When the power goes off, a vertical rack weighing 1.8 N must not sink, although its 5 mm radius pinion turns freely; a small rubbing piece is to brake the pinion's shaft all the time, at a cost of no more than 5 N at the rack. It slides in a 4.2 mm bore that meets the shaft's axis squarely and presses on a brass collar 10.4 mm in diameter, which rubs at up to 0.3 m/s in strokes of half a second. Behind it is a spring of 4 mm outside diameter, 22 mm free and 10.2 mm solid, with a rate of 2.4 N/mm, whose far end is held 25.4 mm from the shaft's axis. The place is dry and cannot be oiled; 160 are needed a year.

Acetal runs dry on brass with a friction of about 0.2 and does not score it. The shoe is a plain pin, turned from rod and parted off, 4 mm in diameter for the 4.2 mm bore.

Its length sets the force. At 5.2 mm it leaves the spring 25.4 − 5.2 − 5.2 = 15 mm, so the spring presses with 7·2.4 = 17 N. At the rack that makes 17·0.2·5.2/5 = 3.5 N, about twice the weight to be held and below the 5 N allowed.

After 1 mm of wear the spring still gives 14.4 N, or 3 N at the rack. The end that rubs is flat, with a 0.3 mm chamfer, and beds itself to the collar. The rate of wear has to be tested.

The model, in CadQuery:

```python
"""Drag shoe."""

import cadquery as cq

SHOE_SIZE = (4, 5.2)


def turned(profile):
    """Revolves (diameter, z) corners about z."""
    return (
        cq.Workplane("XZ")
        .polyline([(d / 2, z) for d, z in profile])
        .close()
        .revolve(360, (0, 0), (0, 1))
    )


SHOE_PROFILE = [(SHOE_SIZE[0] - 0.6, 0), (SHOE_SIZE[0], 0.3), SHOE_SIZE]

result = turned([(0, SHOE_PROFILE[0][1]), *SHOE_PROFILE, (0, SHOE_PROFILE[-1][1])])
```
